- Turns a micro servo's swing into the 10 mm stroke of a button pusher.
- Datum: the face toward the servo, on the shaft axis.
- Servo spline: 4.8 mm over 20 teeth, 4.3 at the root, 2.7 long; swing 180° at most. A 1.7 x 5 screw with a 3.2 mm head goes into its end.
- Rack: glass-filled nylon, module 0.5, 20°, datum line 4.15 mm from the axis, teeth from -0.1 to 3.3 mm. It is pushed into mesh along the axis, from the screw's side.
- A shutter on the rack passes 3.3 mm in front of the datum, up to 3.25 mm from the axis.
- It must enter through an 11.6 mm hole.
- Load: 17 N at the teeth in a normal push, 30 N for 0.1 s in a stall.
- Greased, indoors, 50,000 a year.

The swing and the spline both set a lower limit to the tooth count. Sixteen teeth give a 4 mm pitch radius, so 10 mm takes 143°. Twelve would leave only 0.1 mm of plastic over the spline; sixteen leave 1.1.

A profile shift of 0.3 fits the given rack distance and keeps the roots from being undercut. The teeth are 3.1 mm wide. With a form factor of about 0.35, a stall gives 30 / (3.1 × 0.5 × 0.35) = 55 MPa, close to what acetal bears, but only for a moment; a normal push gives 31.

Acetal runs well against the nylon rack. It is injection moulded with teeth and spline in the same half of the tool, so they run true to each other.

The outer tooth ends are bevelled to let the rack slide in. Only a 6 mm hub reaches on to 3.5 mm under the screw, and so it clears the shutter's edge.

The model, in FreeCAD:

```python
"""Pinion. Origin: the middle of the face toward the servo."""

import math
import FreeCAD as App
import Part
from FreeCAD import Vector

PLAY = 0.1  # a side, between mouldings
LEAD_IN = 0.3
SPLINE_D, SPLINE_ROOT, SPLINE_TEETH, SPLINE_Z = 4.8, 4.3, 20, (4.3, 7)
MODULE = 0.5
TEETH = 16
SHIFT = 0.3
PRESSURE = 20
PITCH_R = MODULE * TEETH / 2
PINION_W, FACE_W, HUB_D, ROOT_R, TOOTH_LEAD = 3.5, 3.1, 6, 0.15, 0.3
CASE_CLEAR = 1.9


def length(span):
    return span[1] - span[0]


def polar(r, angle):
    return Vector(r * math.cos(angle), r * math.sin(angle), 0)


def polygon(points):
    return Part.Face(Part.makePolygon(points + points[:1]))


def spline_outline(grow=0.0):
    """The servo's 20-tooth output spline."""
    radii = SPLINE_D / 2 + grow, SPLINE_ROOT / 2 + grow
    return [polar(radii[k % 2], math.pi * k / SPLINE_TEETH) for k in range(2 * SPLINE_TEETH)]


pressure = math.radians(PRESSURE)
base_r, tip_r, root_r = PITCH_R * math.cos(pressure), PITCH_R + MODULE * (1 + SHIFT), PITCH_R - MODULE * (1.25 - SHIFT)
involute = lambda angle: math.tan(angle) - angle
at_base = (math.pi / 2 + 2 * SHIFT * math.tan(pressure)) / TEETH + involute(pressure)
point = lambda r, side: polar(r, side * (at_base - involute(math.acos(min(base_r / r, 1)))))
radii = [base_r + (tip_r - base_r) * k / 5 for k in range(6)]

# root fillet, between the root circle and the radial foot of the tooth
fillet_r = root_r + ROOT_R
fillet_angle = at_base + math.asin(ROOT_R / fillet_r)
foot_r = math.sqrt(fillet_r**2 - ROOT_R**2)


def flank(side):
    """One side of a tooth, from the root circle to the tip."""
    centre = polar(fillet_r, side * fillet_angle)
    start, end = polar(root_r, side * fillet_angle), point(foot_r, side)
    middle = centre + (start + end - centre * 2).normalize() * ROOT_R
    curve = Part.BSplineCurve()
    curve.interpolate([point(r, side) for r in radii])
    return [
        Part.Arc(start, middle, end).toShape(),
        Part.LineSegment(end, point(base_r, side)).toShape(),
        curve.toShape(),
    ]


tip = Part.Arc(point(tip_r, -1), Vector(tip_r, 0, 0), point(tip_r, 1)).toShape()
root = Part.Arc(
    polar(root_r, fillet_angle),
    polar(root_r, math.pi / TEETH),
    polar(root_r, 2 * math.pi / TEETH - fillet_angle),
).toShape()
tooth = flank(-1) + [tip] + flank(1)[::-1] + [root]
wheel = Part.Wire([edge.rotated(Vector(0, 0, 0), Vector(0, 0, 1), 360 * k / TEETH) for k in range(TEETH) for edge in tooth])
pinion = Part.Face(wheel).extrude(Vector(0, 0, FACE_W))

# lead-in for the rack
lead = polygon([
    Vector(tip_r + PLAY, 0, FACE_W - TOOTH_LEAD - PLAY),
    Vector(tip_r + PLAY, 0, FACE_W),
    Vector(tip_r - TOOTH_LEAD, 0, FACE_W),
])
pinion = pinion.cut(lead.revolve(Vector(0, 0, 0), Vector(0, 0, 1), 360))

pinion = pinion.fuse(Part.makeCylinder(HUB_D / 2, PINION_W)).removeSplitter()
pinion = pinion.cut(Part.makeCylinder(CASE_CLEAR / 2, PINION_W))
pinion = pinion.cut(polygon(spline_outline(PLAY / 5)).extrude(Vector(0, 0, length(SPLINE_Z))))
pinion = pinion.cut(Part.makeCone(SPLINE_D / 2 + PLAY, SPLINE_D / 2 + PLAY - 2 * LEAD_IN, 2 * LEAD_IN))

result = pinion
Part.show(result)
```
